Background: the steered front wheels of a delivery robot roll freely on fixed axles. This part joins wheel and bearings. Positions run outward along the axle from the wheel's middle plane.

- Two sealed bearings, 17 x 35 x 10 mm. The inner one stands against the axle's collar at -24, the outer one under the nut at +15. A spacer on the axle, 22 mm across, stands between their inner rings from -14 to +5 and carries the nut's force past the balls.
- The wheel seats on a face at -6, centres on a 44 mm bore from there to +16, and is held by four M8 bolts on a 62 mm circle, put in from outside.
- Inboard of -6 the wheel leaves a space 94 mm across.
- Radial load at the middle plane: 4 kN when a kerb is struck.
- Rain and road salt.
- 200 pieces a year.

The bearings are set as far apart as the axle allows, with their middles at -19 and +10. The wheel's load falls between them, so 4 kN puts 2.6 kN on the outer one and 1.4 kN on the inner, and neither is overhung.

The hub is turned from C45 in two chuckings, with a bearing seat cut in each. The seats are 34.98 mm, slightly under size, to grip the outer rings. A 31 mm bore between them leaves a shoulder for each ring.

The flange is 78 mm across and 10 mm thick, which gives an M8 bolt more than its own diameter of thread in steel. The outboard barrel is 43.9 mm, so the wheel slides on and is centred before its bolts go in. Zinc protects the outside; the seats are masked.

CAD program (CadQuery, mm):

```python
"""Front hub."""

import cadquery as cq

BOLT_PCD = 62
HUB_D = 44
HUB_IN = -24
HUB_OUT = 15
HUB_FLANGE = (78, -16, -6)
N7 = 0.02  # how far a seat that grips an outer ring lies under size

flange = (
    cq.Workplane("XY", origin=(0, 0, HUB_FLANGE[1]))
    .circle(HUB_FLANGE[0] / 2)
    .extrude(HUB_FLANGE[2] - HUB_FLANGE[1])
    .edges("%CIRCLE")
    .chamfer(0.5)
)
inner = cq.Workplane("XY", origin=(0, 0, HUB_IN)).circle(HUB_D / 2).extrude(HUB_FLANGE[1] - HUB_IN)
outer = cq.Workplane("XY", origin=(0, 0, HUB_FLANGE[2])).circle((HUB_D - 0.1) / 2).extrude(HUB_OUT - HUB_FLANGE[2])

hub = flange.union(inner).union(outer)

# the bore, with a bearing seat at each end
hub = hub.faces(">Z").workplane(origin=(0, 0, 0)).hole(31)
hub = hub.faces(">Z").workplane(origin=(0, 0, 0)).hole(35 - N7, 10)
hub = hub.faces("<Z").workplane(origin=(0, 0, 0)).hole(35 - N7, 10)
hub = hub.edges("%CIRCLE").edges(cq.selectors.RadiusNthSelector(0)).chamfer(0.5)
hub = hub.faces("<Z or >Z").edges().chamfer(0.5)

hub = (
    hub.faces(">Z")
    .workplane(origin=(0, 0, 0))
    .polarArray(BOLT_PCD / 2, 0, 360, 4)
    .hole(8)  # M8
)

result = hub
```
